The whole shell of a robot's base slides as a bumper. Its lower ring and its upper covers have to move as one, although the fixed chassis plate lies between them. Eight of these parts tie them together, so 1,600 are needed a year.

- The ring's floor and the covers' top are plastic, 3 mm thick, with 135 mm between their inner faces.
- Both have 4.5 mm holes in line, and are screwed from outside.
- On its way each part passes a slot in the chassis plate, 14 mm wide and 38 mm long, and must never touch it while the bumper slides 12 mm each way.
- Worst load: the robot drives against a wall until its tyres slip, with 171 N. If all of it enters at the covers, each part takes 21 N sideways between its ends.
- A technician removes the covers from above while the lower screws stay tight.

This is a spacer with a thread at each end, and 1,600 a year should cost little work. Hexagon bar in 6061-T6, sawn to 135 mm and tapped from both ends, needs no turning, and a spanner can hold it while the lower screw is driven.

The bar is 8 mm across flats and 9.2 mm across corners, so it keeps 2.4 mm from each side of the 14 mm slot, and as much from its ends when the bumper has slid all the way. Held at both ends, it bends in an S: 21 N x 135 mm / 2 is 1.4 N·m. With a section modulus of about 50 mm³ at the tapped ends that gives 28 MPa, a small part of the alloy's strength, so a thicker bar would only use up the slot.

Each end has an M4 thread 12 mm deep. The walls take 3 mm of each screw, so screws of 10 or 12 mm grip 7 to 9 mm of thread and don't reach the bottom. An upper screw that sticks can turn the post with it and so loosen the lower one, and under the covers no spanner reaches the post. The lower screws therefore have a nylon locking patch on their threads, and the upper ones are plain. The patch drags even when the plastic under the screw's head has crept and clamps less, so the upper screw normally lets go first; liquid thread-locker can crack the ring's ABS. If an upper screw has seized so hard that the post turns all the same, its head is drilled off. The stub still blocks the upper thread, so a spanner then holds the post while the lower screw is taken out, and a new post goes in with a new patched screw.

The model, in CadQuery:

```python
"""Cover post."""

import math

import cadquery as cq

WALL = 3  # formed shells
CLEARANCE = 22
BASE_TOP_Z = 163
POST_AF = 8

POST_L = BASE_TOP_Z - CLEARANCE - 2 * WALL
POST_TAP = 12
long = POST_L

post = (
    cq.Workplane("XY")
    .polygon(6, POST_AF / math.cos(math.pi / 6))
    .extrude(long)
    .faces(">Z").workplane().hole(4, POST_TAP)  # M4; the lower screw has a nylon locking patch
    .faces("<Z").workplane().hole(4, POST_TAP)
)

result = post
```
